Please design the arm that carries the moving contact of one breaker pole: 100 A for years, 22 kA for half a cycle. Origin is the axis of its 4 mm pivot pin with the contacts closed; x runs toward the contact, y away from the fixed one.

- Contact tip, 6.5 x 6 x 2 mm: centred at x = 30, its back at y = 4.
- Spring, 6.2 mm outside: pushes with 49 N toward +y at x = -11.5, its end at y = 3.3.
- Steel carrier round the arm: walls 6.6 mm apart, floor at y = -6.2. When the contacts part, the arm must come to rest on this floor after turning 4.1°.
- A link or washer of up to 1 mm sits on the pin at each side of the arm.
- Two 10 mm² leads, one a side, join at x = -11, y = 6.
- Fully open, stops catch the arm at x = 19 or 23, y = 11.2.

Yearly need: 150,000.

The arm is conductor and lever in one, so it is blanked from 4 mm copper, with the pin's hole pierced first. All its features lie in one flat outline, which suits 150,000 a year.

The 4 mm thickness leaves 1.3 mm at each side in the carrier for the link or washer. The beam to the tip is 7.2 mm high: 100 A / (4 x 7.2 mm) = 3.5 A/mm². Over the spring 5.5 mm remains, 4.5 A/mm² for a short way, and gives the leads a flat to join.

A notch 6.6 mm wide keeps the 6.2 mm spring in place. Its 49 N, 11.5 mm behind the pin, presses the tip with 49 x 11.5 / 30 = 19 N.

Below the pin a heel ends 0.55 mm above the carrier's floor. About 8 mm ahead of the pin it touches down after 4.1°, so the tip follows for 2.1 mm before it lifts. The beam's far edge is straight where the stops strike.

The model, in CadQuery:

```python
"""Contact arm."""

import cadquery as cq

STRAP_Y, STRAP_T = 14.5, 3
STRAP_TOP = STRAP_Y + STRAP_T
TIP_X = 127
TIP_L = 6.5
TIP_T = 2
ARM_T, ARM_H, ARM_TAIL, HEEL_GAP, CONTACT_SPRING_X, CONTACT_SPRING_L = 4, 7.2, 8.8, 0.55, -11.5, 9.5
CARRIER_Y = -7.7
SHEET = 1.5
PIN_D = 4
PIN_PLAY = 0.1
CROSSBAR = (72, 17.5)
ARM_PIN = (97, 17.5)
PIN_HOLE = PIN_D + PIN_PLAY


def outline(corners, thickness, radius=0.8):
    """Plate from a polygon with round corners; a third number is that corner's own radius."""
    plate = cq.Workplane("XY").polyline([c[:2] for c in corners]).close().extrude(thickness / 2, both=True)
    for x, y, *own in corners:
        r = own[0] if own else radius
        plate = plate.edges("|Z").edges(cq.selectors.NearestToPointSelector((x, y, 0))).fillet(r)
    return plate


face, nose = STRAP_TOP + 2 * TIP_T - ARM_PIN[1], TIP_X + TIP_L / 2 - ARM_PIN[0]
floor = CROSSBAR[1] + CARRIER_Y + SHEET - ARM_PIN[1]
seat, heel, rear, front = floor + CONTACT_SPRING_L, floor + HEEL_GAP, CONTACT_SPRING_X - 3.3, CONTACT_SPRING_X + 3.3
arm = outline([(rear - 2.5, 4.5, 2), (rear - 2.5, 0), (rear, 0), (rear, seat, 0.2), (front, seat, 0.2), (front, heel), (8.5, heel, 1.5),
               (17.5, face, 4), (nose, face, 0.5), (nose, face + ARM_H, 2), (14, face + ARM_H, 3), (7.5, 4.2, 4), (1, 5.8, 4),
               (-7, ARM_TAIL, 4), (-14, ARM_TAIL, 3)], ARM_T)
arm = arm.cut(cq.Workplane("XY").circle(PIN_HOLE / 2).extrude(ARM_T, both=True))

result = arm
```
